- Keeps a motor's rear bearing in its bracket when the shaft is pulled outward with up to 58 N.
- Datum: the bearing's axis and front face. The still outer ring is 17 mm across with a 10.1 mm opening; the turning inner ring is 9.6 mm across.
- The bracket's face lies 0.15 mm behind the datum: a 21 mm disc with two ears.
- Two M2 screws come through the bracket from behind, 11 mm either side of the axis, and end 2.4 mm ahead of the datum. Nothing can be reached from the front, so they have to find their hold in this part.
- The shaft, 8 mm across, turns just ahead of the bearing.
- Free room: 4.5 mm ahead of the datum. A connector stands 11.2 mm above the axis.
- Dry, up to about 107 °C. 50,000 a year.

With no access from the front, the plate has to be its own nut. That sets the thickness: 2 mm gives five turns of M2 thread and uses what the screws offer. A flat plate of DC01 with plain holes suits stamping, with the threads tapped afterwards.

The 14.4 mm opening stays well clear of the shaft and the inner ring, yet the plate overlaps the outer ring by 1.3 mm all the way round. The bearing stands 0.15 mm proud of the bracket, so the plate presses on the ring before it can touch the bracket.

The round part is 20.6 mm across, which passes 0.9 mm under the connector. Two ears, 6.4 mm wide, carry the threads with 2.2 mm of steel beside each. They run into the disc with 1 mm fillets.

CAD program (FreeCAD, mm):

```python
"""Bearing retainer."""

import FreeCAD as App
import Part
from FreeCAD import Vector

RETAINER_AT, RETAINER_T, RETAINER_OD, RETAINER_ID, RETAINER_EAR = 11, 2, 20.6, 14.4, 6.4
RETAINER_HOLES = [(RETAINER_AT, 0), (-RETAINER_AT, 0)]

r = RETAINER_EAR / 2
slot = Part.Wire([
    Part.LineSegment(Vector(-RETAINER_AT, -r, 0), Vector(RETAINER_AT, -r, 0)).toShape(),
    Part.Arc(Vector(RETAINER_AT, -r, 0), Vector(RETAINER_AT + r, 0, 0), Vector(RETAINER_AT, r, 0)).toShape(),
    Part.LineSegment(Vector(RETAINER_AT, r, 0), Vector(-RETAINER_AT, r, 0)).toShape(),
    Part.Arc(Vector(-RETAINER_AT, r, 0), Vector(-RETAINER_AT - r, 0, 0), Vector(-RETAINER_AT, -r, 0)).toShape(),
])
ears = Part.Face(slot).extrude(Vector(0, 0, RETAINER_T))

retainer = Part.makeCylinder(RETAINER_OD / 2, RETAINER_T).fuse(ears).removeSplitter()

# upright edges where the ears meet the disc
corners = [
    e for e in retainer.Edges
    if e.BoundBox.ZLength > RETAINER_T / 2
    and abs(e.CenterOfMass.x) < RETAINER_AT - 0.5
    and abs(e.CenterOfMass.y) > 1
]
retainer = retainer.makeFillet(1, corners)

retainer = retainer.cut(Part.makeCylinder(RETAINER_ID / 2, RETAINER_T))
for x, y in RETAINER_HOLES:
    retainer = retainer.cut(Part.makeCylinder(2 / 2, RETAINER_T, Vector(x, y, 0)))  # M2

result = retainer
Part.show(result)
```
